Two kinds of joint on a cross trainer need the same retaining part under an M10 button-head screw, whose head is 17.5 mm wide and 5.5 mm high. On the pivot axle it holds a bearing's inner ring, with a 30 mm bore and 38.2 mm outside diameter; the outer ring turns and must not be touched. On the crankshaft it holds a crank with a 28 mm square hole. In both places the shaft ends 0.5 mm below the face to be held. A cover leaves 11 mm in front of the crank for part and screw head together. Side pushes reach 400 N. Four go into each machine, so 8,000 a year.

One round plate can serve both places if its diameter suits the bearing and the square. At 38 mm it covers the inner ring almost to its edge and stays off the outer ring. Over the crank's square it overlaps each flat by 19 - 14 = 5 mm.

It is 4 mm thick. With the 5.5 mm screw head that makes 9.5 mm, so 1.5 mm remains under the cover. The side load is small for this section: 400 N round the edge of the head is 400/(π x 17.5 x 4) = 2 MPa of shear. Bending is harder on it, as the plate spans about 8 mm from the head's edge to the middle of the ring's face. At the rim of the hole the 400 N gives 6 x 400 x 8/(2π x 4² x 5.25 x ln(19/5.25)) = 28 MPa, still small beside the steel's yield of 355 MPa.

The screw's own pull is far greater. The rim of the hole starts to yield at about 400 x 355/28 = 5,000 N. The plate as a whole gives way and dishes only when its full section yields, at about 2π x 355 x 4² x (19 - 5.25)/(4 x 8) = 15,300 N, and an M10 screw at its full torque pulls more than that. So the screw is tightened to 20 Nm only, which pulls about 20/(0.2 x 0.010) = 10,000 N, and its thread is secured with threadlocker. The rim then yields a little at the first tightening, while the rest of the section carries the pull.

The hole is 10.5 mm, a close clearance for M10 that keeps the plate centred. Because the shaft ends below the face, the plate bears on the ring or crank and not on the shaft.

I cut it by laser from S355 steel, tumble off the burrs and zinc plate it against sweat.

CAD program (FreeCAD, mm):

```python
"""End plate."""

import FreeCAD as App
import Part
from FreeCAD import Vector

END_T = 4


def make_washer(bore, d, t):
    disc = Part.makeCylinder(d / 2, t)
    hole = Part.makeCylinder(bore / 2, t + 2, Vector(0, 0, -1))
    return disc.cut(hole)


result = make_washer(10.5, 38, END_T)
Part.show(result)
```
